This is the body-side half of a toy robot's right shin. The leg folds back 69° at the ankle and 20° at the knee. Positions are (back, up) in mm from the ankle axis; s runs from the leg's middle plane toward the body.

- Outer half: meets this one at s = 0.
- Ankle: foot journal, 8.3 to 8.4 across; foot cheek at s = 21, with a 4.5 driver hole at (-7.1, -9.2).
- Knee: thigh pin, 7 across, at (3, 46), from s = 10.5 to a shoulder at s = 12.8.
- Link bars swing within 7.6 of the middle plane, and leave at the back, bottom and top.
- Standing, a rubber buffer pushes up at (-11.8, -16) with 13 N a leg, and the thigh's front edge rests at (-12.5, 34.8).
- Two 0.9 mm leads pass at s = 7. Round (5.5, 20.8) the bars stay within s = 4.4.
- Load: 60 N along the line from ankle to knee, a pull when standing, plus bending when a child pushes the arms.
- 60,000 a year, indoors.

The shell must be stiff in bending yet open down its middle for the bars. I mould it in ABS with 2.4 mm walls and leave a slot at least 7.6 mm deep from the seam, open at the back, bottom and top. Above the opening at the back the wall is only 1.5 mm thick out to s = 7.4, to let a bar swing past.

At the knee it narrows to a tongue 2 mm thick, from s = 10.5 to 12.5, which fits in front of the thigh's shoulder. Three thin webs stiffen its root. The 60 N on a 7.3 mm bore gives 60/(7.3 x 2) = 4 MPa.

Both bores have 0.25 mm of play and are set 0.11 mm toward each other, so that the leg stands at its true height once the load has taken up the play. A small block at the front top meets the thigh's edge and stops the knee straight.

One screw, in line with the hole in the foot's cheek, and a dowel join the halves. Webs tie the screw's boss to the front wall and the ankle's ring. Two ribs pinch the leads at (5.5, 20.8). They stand in the slot down to s = 5.6, 1.2 mm clear of the bars there.

The model, in build123d:

```python
"""Right inner shin. X points back, Y up and Z toward the body from the seam, so Z is s; the ankle's axis lies at X -5, Y 56."""

import math
from build123d import *

WALL = 1.8
DRAFT = math.tan(math.radians(1))
BOSS_DRAFT = math.tan(math.radians(0.6))
PLAY = 0.25  # on the diameter of a moulded running fit
LEAD_IN = 0.3
FAR = 60  # past any skin
PILOT_D, PILOT_DEEP, CLEAR_D = 1.85, 9, 2.6
POST_D, SPIGOT = 4.6, 0.8
WELL_D, WELL_BOSS_D, WELL_FLOOR = 5, 7.6, 2.6
GUIDE_GAP, GUIDE_T, GUIDE_W = 1.8, 1.2, 1.6  # a pair of leads is pressed in between two ribs
ANKLE = (-5, 56)
KNEE = (-2, 102)
SET_OFF = 0.11
KNEE_STOP, KNEE_STOP_HALF = [(-16.4, 86.5), (-15.1, 86.5), (-15.1, 90.1), (-17.2, 90.8), (-18.6, 90.65)], 3
JOURNAL_D, OUTER_JOURNAL_D = 8, 5.2
SHIN_BODY = [(-19.5, 40, 1.5), (11.5, 39.6, 16), (12.5, 78, 20), (8.5, 90), (-16.5, 90), (-18, 82, 10)]
SHIN_LEVELS = [(0, 0), (10, 0), (16.5, [0, 0.3, 0.3, 3.6, 0.6, 0.3]), (20.3, [0, 2, 2.5, 11.5, 3.5, 2.5])]
SHIN_SLOT, SHIN_SLOT_TOP = 7.6, 78.8
SHIN_WALL = 2.4  # the shins take a push on the arms
TONGUE, TONGUE_R, TONGUE_WEBS, TONGUE_WEB_Z = (10.5, 12.5), 6.3, (-8.5, -2.5, 3.5), (76, 89)
SHIN_SCREWS = [(-12.1, 46.8)]
SHIN_DOWEL = (-15, 72)
SHIN_GUIDE = (0.5, 76.8, 90)
GUIDE_TIP = 5.6
KNEE_PIN_D = 7


def polygon(points):
    """An anticlockwise outline from corners (x, y) or (x, y, radius), to be drawn at a height z with each edge set in by its inset."""
    def drawn(insets, z):
        count = len(points)
        insets = insets * count if len(insets) == 1 else insets
        ways = [(Vector(*points[(k + 1) % count][:2]) - Vector(*points[k][:2])).normalized() for k in range(count)]
        corners, radii, turns = [], [], []
        for k, point in enumerate(points):
            before, after = ways[k - 1], ways[k]
            sine = before.cross(after).Z
            corners.append(Vector(point[0], point[1], z) + (after * insets[k - 1] - before * insets[k]) / sine)
            radius = point[2] if len(point) > 2 else 0
            radii.append(radius and max(radius - math.copysign(1, sine) * min(insets[k - 1], insets[k]), radius / 8))
            turns.append(math.atan2(abs(sine), before.dot(after)) / 2)
        legs = [radius * math.tan(turn) for radius, turn in zip(radii, turns)]
        room = [0.96 * (corners[k] - corners[k - 1]).length / (legs[k] + legs[k - 1] + 1e-9) for k in range(count)]
        legs = [leg * min(1, room[k], room[(k + 1) % count]) for k, leg in enumerate(legs)]
        edges = []
        for k, corner in enumerate(corners):
            start, end = corner - ways[k - 1] * legs[k], corner + ways[k] * legs[k]
            if legs[k]:
                edges.append(Edge.make_tangent_arc(start, ways[k - 1], end))
            edges.append(Edge.make_line(end, corners[(k + 1) % count] - ways[k] * legs[(k + 1) % count]))
        return Wire(edges)
    return drawn


def belt(circles):
    """An anticlockwise outline drawn taut round circles (x, y, radius); a negative radius is a hollow."""
    def drawn(insets, z):
        rounds = [(Vector(x, y, z), radius - insets[0]) for x, y, radius in circles]
        spans = []
        for (a, ra), (b, rb) in zip(rounds, rounds[1:] + rounds[:1]):
            out = (b - a).normalized().rotate(Axis.Z, -math.degrees(math.acos((ra - rb) / (b - a).length)))
            spans.append((a + out * ra, b + out * rb))
        edges = []
        for k, (start, end) in enumerate(spans):
            edges += [Edge.make_tangent_arc(spans[k - 1][1], spans[k - 1][1] - spans[k - 1][0], start), Edge.make_line(start, end)]
        return Wire(edges)
    return drawn


def oblong(x0, x1, y0, y1, radius=0):
    return polygon([(x0, y0, radius), (x1, y0, radius), (x1, y1, radius), (x0, y1, radius)])


def slab(outline, levels, wall=0.0, draft=DRAFT):
    """A drafted body through levels (z, inset or an inset for each edge); a number alone is its height. With a wall: the room inside, open at the seam."""
    levels = [(0, 0), (levels, 0)] if isinstance(levels, (int, float)) else levels
    base, top = levels[0][0], levels[-1][0]
    count = max(len(inset) if isinstance(inset, (list, tuple)) else 1 for _, inset in levels)
    rows = [(z, [v + draft * abs(z - base) for v in (inset if isinstance(inset, (list, tuple)) else [inset] * count)]) for z, inset in levels]
    if wall:
        facets = [[(a[0], a[1][k], (b[1][k] - a[1][k]) / (b[0] - a[0])) for a, b in zip(rows, rows[1:])] for k in range(count)]
        heights = [base - 1] + [z - wall * (z - base) / (top - base) for z, _ in rows[1:]]
        rows = [(z, [max(v + slope * (z - z0) + wall * math.hypot(1, slope) for z0, v, slope in edge) for edge in facets]) for z in heights]
    return Solid.make_loft([outline(insets, z) for z, insets in rows], ruled=True)


def spun(profile, at=(0, 0), wall=0.0):
    """A round body from its profile (radius, z[, corner radius]), listed from the seam to the top. With a wall: the room inside."""
    section = polygon([(0, profile[0][1]), *profile, (0, profile[-1][1])])([-1 if wall > 0 else 0] + [wall] * len(profile) + [0], 0)
    return Pos(*at) * Solid.revolve(Face(Plane.XZ * section), 360, Axis.Z)


def taper(at, d, narrow, wide):
    """A drafted boss or hole: d across at the height narrow, and growing toward wide."""
    return Solid.make_cone(d / 2, d / 2 + BOSS_DRAFT * abs(wide - narrow), abs(wide - narrow), Plane((*at[:2], narrow), x_dir=(0.8, 0.6, 0), z_dir=(0, 0, wide - narrow)))


def rod(at, d, z0, z1):
    return Solid.make_cylinder(d / 2, abs(z1 - z0), Plane((*at[:2], min(z0, z1)), x_dir=(0.8, 0.6, 0)))


def nosed(at, d, root, tip):
    """A peg or stud with a lead-in at its tip."""
    length = abs(tip - root)
    return Plane((*at[:2], root), z_dir=(0, 0, tip - root)) * spun([(d / 2, 0), (d / 2, length - LEAD_IN), (d / 2 - LEAD_IN, length)])


def set_off(bore, other, by=SET_OFF):
    """A bore's middle, moved toward another point."""
    return tuple(Vector(bore) + (Vector(other) - Vector(bore)).normalized() * by)[:2]


def prism(outline, z0, z1):
    return Solid.extrude(Face(outline([0], z0)), (0, 0, z1 - z0))


def rib(outline, tip, root=FAR / 2):
    """A drafted rib that has this outline at its tip and thickens toward the wall."""
    return slab(outline, [(tip, 0), (root, 0)], draft=-BOSS_DRAFT)


def guide(place, tip):
    """Two ribs that hold a pair of leads at (x, y, slope)."""
    spans = [sorted((side * GUIDE_GAP / 2, side * (GUIDE_GAP / 2 + GUIDE_W))) for side in (1, -1)]
    return [Pos(*place[:2]) * Rot(0, 0, place[2]) * rib(oblong(-GUIDE_T / 2, GUIDE_T / 2, *span), tip) for span in spans]


def hollow(rooms, ribs=()):
    """What is taken out of a shell: its rooms and notches, less the ribs and bosses that stand in them."""
    room = Part() + list(rooms)
    return room - list(ribs) if ribs else room


def seam_of(place):
    """A screw's place is (x, y), or (x, y, z) if its bosses meet off the seam."""
    return place[2] if len(place) > 2 else 0


def pilot(at, mouth, end):
    """The drafted hole in which a screw cuts its thread."""
    return taper(at, PILOT_D - 2 * BOSS_DRAFT * abs(end - mouth), end, mouth)


def posts(places, d=POST_D):
    """Bosses that screws cut their thread in."""
    return [taper(p, d, seam_of(p), FAR) - pilot(p, seam_of(p) - 0.5, seam_of(p) + PILOT_DEEP) for p in places]


def spigots(places, length=SPIGOT):
    """The posts' tips, which locate the other piece."""
    less = length * BOSS_DRAFT
    section = polygon([(PILOT_D / 2, 0), (PILOT_D / 2 + less, -length), (POST_D / 2 - less - LEAD_IN, -length), (POST_D / 2 - less, LEAD_IN - length), (POST_D / 2, 0)])
    return [Pos(*p[:2], seam_of(p)) * Solid.revolve(Face(Plane.XZ * section([0], 0)), 360, Axis.Z) for p in places]


def well_bosses(places, d=WELL_BOSS_D):
    return [taper(p, d, seam_of(p), FAR) for p in places]


def wells(places):
    """Counterbore, clearance hole and spigot socket for each screw."""
    section = [((POST_D + 0.15) / 2, -0.5), ((POST_D + 0.15) / 2, SPIGOT), (CLEAR_D / 2, SPIGOT), (CLEAR_D / 2, WELL_FLOOR), (WELL_D / 2, WELL_FLOOR), (WELL_D / 2 + FAR * BOSS_DRAFT, FAR)]
    return [Pos(0, 0, seam_of(p)) * spun(section, p[:2]) for p in places]


def shin_skin(wall=0.0):
    return [slab(polygon(SHIN_BODY), SHIN_LEVELS, wall)]


def shin_notches():
    """The slot for the bars at the back and bottom, and their way up between the tongues."""
    return [slab(oblong(-14.5, 16, 36, SHIN_SLOT_TOP), [(-1, 0), (SHIN_SLOT, 0)]), slab(polygon([(-15, 84), (6.6, 84), (6.6, 111), (-15, 111)]), [(-1, 0), (TONGUE[0] - 2, 0), (TONGUE[0], [0, 1.6, 0, 2.6])])]


inner = True

journal = JOURNAL_D if inner else OUTER_JOURNAL_D
ribs = [taper(ANKLE, journal + 4, 15, FAR), taper(SHIN_DOWEL, 4.4, 0, FAR), *(well_bosses if inner else posts)(SHIN_SCREWS)]
for y, z in SHIN_SCREWS:  # webs tie the screw's boss to the front wall, the bottom and the ankle's ring
    web = 2.6 if inner else 0.9
    ribs += [rib(oblong(SHIN_BODY[0][0], y - 1.5, z - web, z + web), 0.3), rib(oblong(y - 0.55, y + 0.55, SHIN_BODY[0][1], z - 1.5), SHIN_SLOT + 0.5)]
    ribs += [rib(belt([(y, z, 0.8), (*ANKLE, 0.8)]), 15.4)]
ribs += [rib(oblong(y - 0.55, y + 0.55, *TONGUE_WEB_Z), TONGUE[0] + 0.1) for y in TONGUE_WEBS]
ribs += guide(SHIN_GUIDE, GUIDE_TIP) * inner
relief = shin_skin(WALL - 0.3)[0] & slab(oblong(5, 16, 70, 92), [(-1, 0), (SHIN_SLOT - 0.2, 0)])  # the leg bar swings past here
with BuildPart() as half:
    add(shin_skin())
    add(slab(belt([(KNEE[0] - 0.5, 85, TONGUE_R + 1.7), (*KNEE, TONGUE_R)]), TONGUE[1]))
    add(hollow(shin_skin(SHIN_WALL) + shin_notches() + [relief], ribs), mode=Mode.SUBTRACT)
    add(prism(polygon(KNEE_STOP), 0, KNEE_STOP_HALF))
    if inner:
        add([*wells(SHIN_SCREWS), rod(SHIN_DOWEL, 2.1, -1, 2.9)], mode=Mode.SUBTRACT)
    else:
        add([*spigots(SHIN_SCREWS), nosed(SHIN_DOWEL, 2, 0, -2.5)])
    add([taper(set_off(ANKLE, KNEE), journal + 0.3 + PLAY, 14, FAR), rod(set_off(KNEE, ANKLE), KNEE_PIN_D + 0.04 + PLAY, 1, FAR)], mode=Mode.SUBTRACT)

result = half.part
```
